Inside a round desk clock, this part holds the lens away from the dial and also latches the back cover. Positions are forward of the case's centre plane. The dial's face is at 5.1 mm, backed at twelve, three, six and nine o'clock; the lens's 88 mm flange rests at 13.4 mm, pressing back with about 27 N. The case's bore there is 93.9 mm. Hands sweep to 35 mm radius, and at least 70 mm of dial must show. The cover's rim is rolled inward at 35 degrees, with its inner lip at 47.2 mm radius and -3 mm. Midway between its supports, the dial has four notches, 7.25 mm wide and open outward from 44.2 mm radius. The cover must release at 5 to 25 N, three times a year. 20,000 a year, dry.

Spacer and latch in one moulding save four springs and their fixing. ABS is stiff enough for the one and bends enough for the other.

A 1.8 mm wall stands on the dial, leaving 79 mm in view, and flares to meet the lens. A flange 93.2 mm across centres the ring in the case. Four 1.3 mm ribs carry the flange's load down to the dial exactly where it is backed.

Four fingers, 7 mm wide and 1.6 mm thick, hang from the flange through the dial's notches. Each barb catches 0.6 mm behind the cover's lip and is drawn 0.25 mm further out, so it stays pressed on. Over 15.6 mm of length, the 0.85 mm bend in passing strains it by 0.8%. The release force, estimated at 12 N, is to be tested.

The barbs lie outside the flange, so the mould opens without slides.

CAD program (CadQuery, mm):

```python
"""Inner ring. It spaces the lens from the dial; its flange centres it in the case, and carries the cover's fingers.

Z runs forward from the case's centre plane. The ring is drawn 45 degrees round from its place in the clock: here the fingers lie on the X and Y axes, and the ribs midway.
"""

from math import cos, radians, sin, tan
import cadquery as cq

SHEET = 0.8  # case and cover
CASE_R = 50
BORE_R = CASE_R - SHEET
DRUM_FRONT = 17.2
WINDOW_R = 41
COVER_R = BORE_R - 0.2
RIM_Z, RIM_BEND_R, RIM_ANGLE, RIM_L = -4.8, 1.2, 35, 1.4
RIM_SIN, RIM_COS = sin(radians(RIM_ANGLE)), cos(radians(RIM_ANGLE))
LIP_R = COVER_R - SHEET - RIM_BEND_R * (1 - RIM_COS) - RIM_L * RIM_SIN
LIP_Z = RIM_Z + RIM_BEND_R * RIM_SIN + RIM_L * RIM_COS
FINGERS, FINGER_ANGLE, FINGER_W, FINGER_T, FINGER_PLAY = 4, 45, 7, 1.6, 0.25
BARB_CATCH, BARB_PRESS, BARB_LEAD, BARB_NOSE = 0.6, 0.25, 25, 3.5  # drawn free, BARB_PRESS into the rim
BARB_R, BARB_Z = LIP_R + BARB_CATCH + BARB_PRESS, LIP_Z - BARB_CATCH / tan(radians(RIM_ANGLE))
MOVEMENT_Z = 2.3
RUBBER_T = 1
DIAL_T = 1.8
DRAFT = 1
DIAL_BACK = MOVEMENT_Z + RUBBER_T
DIAL_FACE = DIAL_BACK + DIAL_T
GASKET_FITTED = 1
LENS_T = 2
LENS_SEAT = DRUM_FRONT - SHEET - GASKET_FITTED - LENS_T
RING_FOOT_R, RING_WALL, FLANGE_R, RING_RIB_T = 39.5, 1.8, 46.6, 1.3
FINGER_ROOT = LENS_SEAT - FINGER_T


def finger_width(start_r, end_z):
    """A drafted block as wide as a finger, from a radius outward."""
    return (
        cq.Workplane("XY", origin=(start_r + FINGER_W / 2, 0, LENS_SEAT))
        .rect(FINGER_W, FINGER_W)
        .extrude(end_z - LENS_SEAT, taper=DRAFT)
    )


def finger():
    """A leg from the flange, a ramp that lies on the cover's rim and draws it home, and a nose that leads it on."""
    leg_r, tip_z = LIP_R - FINGER_PLAY, BARB_Z - BARB_NOSE
    ramp_z = BARB_Z + (BARB_R - leg_r) / tan(radians(RIM_ANGLE))
    return (
        cq.Workplane("XZ")
        .polyline([
            (FLANGE_R - FINGER_T, FINGER_ROOT),
            (leg_r - FINGER_T, tip_z),
            (BARB_R - BARB_NOSE * tan(radians(BARB_LEAD)), tip_z),
            (BARB_R, BARB_Z),
            (leg_r, ramp_z),
            (FLANGE_R, FINGER_ROOT),
        ])
        .close()
        .revolve(360, (0, 0, 0), (0, 1, 0))
        .intersect(finger_width(FLANGE_R - 2 * FINGER_T, tip_z))
    )


# where the sloping wall meets the underside of the flange
corner_r = RING_FOOT_R + RING_WALL + (WINDOW_R - RING_FOOT_R) * (FINGER_ROOT - DIAL_FACE) / (LENS_SEAT - DIAL_FACE)
profile = (
    cq.Sketch()
    .polygon([
        (RING_FOOT_R, DIAL_FACE),
        (RING_FOOT_R + RING_WALL, DIAL_FACE),
        (corner_r, FINGER_ROOT),
        (FLANGE_R, FINGER_ROOT),
        (FLANGE_R, LENS_SEAT),
        (WINDOW_R, LENS_SEAT),
        (RING_FOOT_R, DIAL_FACE),
    ])
    .vertices(cq.selectors.NearestToPointSelector((corner_r, FINGER_ROOT, 0)))
    .fillet(FINGER_T / 2)
    .reset()
)
ring = cq.Workplane("XZ").placeSketch(profile).revolve(360, (0, 0, 0), (0, 1, 0))

for i in range(FINGERS):
    ring = ring.union(finger().rotate((0, 0, 0), (0, 0, 1), i * 360 / FINGERS))
ring = (
    ring.edges("%CIRCLE")
    .filter(lambda e: abs(e.radius() - FLANGE_R + FINGER_T) < 1e-3)
    .fillet(FINGER_T / 2)
)

ribs = (  # ribs stand over the dial's four supports
    cq.Workplane("XY", origin=(0, 0, FINGER_ROOT))
    .polarArray(FLANGE_R - 0.1 - (FLANGE_R - WINDOW_R) / 2, FINGER_ANGLE, 360, FINGERS)
    .rect(FLANGE_R - WINDOW_R, RING_RIB_T)
    .extrude(DIAL_FACE - FINGER_ROOT, taper=DRAFT)
)

result = ring.union(ribs)
```
